This part carries a heated platen up and down inside a lid, by 9.75 mm. Datum: the centre of the top of a plastic skirt that is fixed beneath it; x across, y to the rear, z up. The skirt is 139 x 105 mm there, with screws at (-25, -34) and (25, 34), a cable outlet 10 mm wide at (0, 33) and a moulding stub at its centre.

Four 4 mm shoulder bolts at (±55, ±38) carry the platen. They must slide and tilt a little, and their 7 mm heads hang on this part. The heads are 3.5 mm above the datum in normal use, and the platen needs at least 1 mm of free drop. Springs push up at the bolts with 200 N in all.

A crank drives the part through two 10 mm rollers at x = ±74.5, z = -12.4, which also move from y = -15.4 to 1.5. Brass guides, with two M3 screws each, sit outside at y = -33, z = -20.5 and -8.5. The lid's frame begins at x = ±80. Inside it are the 20 mm heads of the crank's two pivot pins, which begin at x = ±76.25 and are centred at y = 0, z = 4.5. 2,000 a year.

A channel of 2 mm S355 sheet does it with two bends. The top lies on the skirt and takes the springs. The sides, 28.5 mm high and 151 mm apart outside, hang down past the skirt to the rollers and stay 4.5 mm inside the frame and 0.75 mm inside the heads of the pivot pins.

Each side has a level slot, 10.3 mm high and about 29 mm long. The roller runs along it freely, so only the crank's vertical movement reaches the platen. M3 threads in the sides take the guides' screws.

With 100 N per side acting 19.5 mm in from the rollers, the top bends with about 42 MPa across its middle holes, so thicker sheet isn't needed. At 2 mm it also leaves the bolt heads 1.5 mm of free drop.

The bolt holes are 4.8 mm for the 4 mm shoulders, which lets the platen tilt on uneven labware. A 14 mm hole passes the cable and a 10 mm hole clears the stub. The sheet is tumbled and zinc coated.

The model, in build123d:

```python
"""Carrier. The brief's datum lies at (0, 70, 219.5) here; the axes point the same ways."""

import math
from build123d import *

X, Y, Z = Vector(1, 0, 0), Vector(0, 1, 0), Vector(0, 0, 1)
CUT, KEEP = Mode.SUBTRACT, Mode.INTERSECT
MEDIUM = 2
M3 = 3
M3_CLEAR = 3.4
BLOCK_Y = 70
SKIRT_TOP = 219.5
GATE_RELIEF = 10  # hole in the carrier over the stub of the skirt's sprue
PIVOT = (BLOCK_Y, 224)
HANDLE_SWING = 70
CRANK, PAST_CENTRE, ROD = 17, 5, 6
CARRIER_HALF, CARRIER_LOW = 75.5, 193
SLIDER_AT = (37, 217)
SLIDER_SCREWS = (-18, -6)
GUIDES = [(x, y) for x in (-55, 55) for y in (-38, 38)]
HEATER_LEAD = (0, 33)
SKIRT_SCREWS = [(-25, -34), (25, 34)]


def polar(radius, degrees, about=(0, 0)):
    return about[0] + radius * math.cos(math.radians(degrees)), about[1] + radius * math.sin(math.radians(degrees))


def over_block(points):
    return [(x, BLOCK_Y + y) for x, y in points]


ROD_AT = polar(CRANK, PAST_CENTRE - 90, PIVOT)
ROD_UP = polar(CRANK, PAST_CENTRE - 90 - HANDLE_SWING, PIVOT)


def across(profile, x0=-160, x1=160):
    """A side view, drawn in y and z, from x0 to x1."""
    with BuildPart() as bar:
        with BuildSketch(Plane.YZ.offset(x0)):
            add(profile)
        extrude(amount=x1 - x0, dir=X)
    return bar.part


def along(profile, y0, y1):
    """A front view, drawn in x and z, from y0 to y1."""
    with BuildPart() as bar:
        with BuildSketch(Plane.XZ.offset(-y0)):
            add(profile)
        extrude(amount=y1 - y0, dir=Y)
    return bar.part


def outline(*corners):
    """A polygon; a third number rounds that corner."""
    turn = sum(a[0] * b[1] - a[1] * b[0] for a, b in zip(corners, corners[1:] + corners[:1]))
    with BuildSketch() as shape:
        Polygon(*[c[:2] for c in (corners if turn > 0 else corners[::-1])], align=None)
        for x, y, radius in (c for c in corners if len(c) > 2):
            fillet(shape.vertices().sort_by_distance((x, y))[0], radius)
    return shape.sketch


def bent(t, *corners):
    """The section of a bent sheet, which lies to the left of the line through the corners."""
    line = [Vector(c) for c in corners]
    normals = [Z.cross(b - a).normalized() for a, b in zip(line, line[1:])]
    near, far = [], []
    for point, a, b in zip(line, normals[:1] + normals, normals + normals[-1:]):
        other, turn = point + (a + b) * (t / (1 + a.dot(b))), a.cross(b).Z
        radii = [(), ()] if abs(turn) < 1e-9 else [(2 * t,), (t,)] if turn > 0 else [(t,), (2 * t,)]
        near.append((point.X, point.Y, *radii[0]))
        far.append((other.X, other.Y, *radii[1]))
    return outline(*near, *far[::-1])


ROLLER = dict(flange=13, flange_l=3, d=10, length=MEDIUM + 0.5, bore=ROD)

x, low, top = CARRIER_HALF, CARRIER_LOW, SKIRT_TOP + MEDIUM
y0, y1 = BLOCK_Y - 47, BLOCK_Y + 47
with BuildSketch() as side:
    add(outline((y0, top), (y0, low, 4), (y1, low, 4), (y1, top)))
    with Locations(((ROD_AT[0] + ROD_UP[0]) / 2, ROD_AT[1] + 0.13)):
        SlotCenterToCenter(ROD_AT[0] - ROD_UP[0] + 2, ROLLER["d"] + 0.3, mode=CUT)
    with Locations(*[(SLIDER_AT[0], SLIDER_AT[1] + z) for z in SLIDER_SCREWS]):
        Circle(M3 / 2, mode=CUT)
with BuildPart() as carrier:
    add(along(bent(MEDIUM, (x, low), (x, top), (-x, top), (-x, low)), y0, y1))
    add(across(side.sketch), mode=KEEP)
    for d, at in ((4.8, GUIDES), (M3_CLEAR, SKIRT_SCREWS), (14, [HEATER_LEAD]), (GATE_RELIEF, [(0, 0)])):  # the bolts rock in their holes, so that the platen tilts on an uneven load
        with Locations(*[(x, y, top) for x, y in over_block(at)]):
            Hole(d / 2)

result = carrier.part
```
